This shaft centres the spinning bell of a drone's outrunner motor and holds it down against the propeller's pull. Heights are from the underside of the lower bearing. Two 15 mm bore bearings sit at 0 to 7 and 15 to 22 mm, with a loose spacer between. The aluminium bell has a 15 mm bore from 22 to 30 mm and turns with the shaft. The propeller hub, bolted to the bell's top, has a recess 20 mm wide and 2 mm deep that must be centred. Below, an M6 screw with an 18 mm washer has to clamp the inner rings. The pull is 120 N upward at 5,300 rpm; the drive torque goes from bell to hub directly. It works outdoors, in rain. Each drone has six, which makes 1,800 a year.

Since the torque bypasses the shaft, the load is small and true running decides. I turn and tap it in one chucking, so that bearing seat, press seat and head share one axis. Stainless 303 cuts freely and needs no coating that would upset the fits.

The body is 15 mm for the bearings. Just above them it grows to 15.04 mm and presses into the bell. A head 19.9 mm across and 1.7 mm high lands on the bell's top. It passes the propeller's pull into the shaft and also centres the hub in its 20 mm recess.

The lower end stops 0.5 mm inside the bearing. The washer therefore bears on the inner ring and not on the shaft, and the screw clamps rings and spacer together. The M6 thread is 12 mm deep. A 0.5 mm chamfer leads the shaft into the bearings.

The model, in CadQuery:

```python
"""Motor shaft, head up. The underside of the lower bearing is at z = 58."""

import cadquery as cq

PITCH = {2.5: 0.45, 3: 0.5, 4: 0.7, 6: 1}
SLIP = 0.1
LEAD = 0.5
BASE_TOP = 80
SHAFT_D = 15
LOWER_BEARING_Z = 58
SHAFT_HEAD_D = 20
SHAFT_HEAD_H = 1.7
SHAFT_PRESS = 0.04
SHAFT_TAP = 12
SHAFT_END = LOWER_BEARING_Z + 0.5  # short of the inner ring's underside, so that the washer clamps the rings
BELL_TOP = 88


def tapped(plane, d, depth):
    """A blind thread, drilled three pitches deeper."""
    thread = cq.Workplane(plane).circle(d / 2).extrude(depth)
    drill = cq.Workplane(plane).circle((d - PITCH[d]) / 2).extrude(depth + 3 * PITCH[d])
    return thread.union(drill)


def section_z(points):
    return cq.Workplane("XZ").polyline([(d / 2, z) for z, d in points]).close()


SHAFT_OUTSIDE = [(SHAFT_END, SHAFT_D - 1), (SHAFT_END + LEAD, SHAFT_D), (BASE_TOP, SHAFT_D), (BASE_TOP + LEAD, SHAFT_D + SHAFT_PRESS), (BELL_TOP, SHAFT_D + SHAFT_PRESS),
                 (BELL_TOP, SHAFT_HEAD_D - SLIP), (BELL_TOP + SHAFT_HEAD_H, SHAFT_HEAD_D - SLIP)]

shaft = (
    section_z([(SHAFT_END, 0), *SHAFT_OUTSIDE, (BELL_TOP + SHAFT_HEAD_H, 0)])
    .revolve(360, (0, 0, 0), (0, 1, 0))
    .cut(tapped(cq.Plane.XY((0, 0, SHAFT_END)), 6, SHAFT_TAP))
)

result = shaft
```
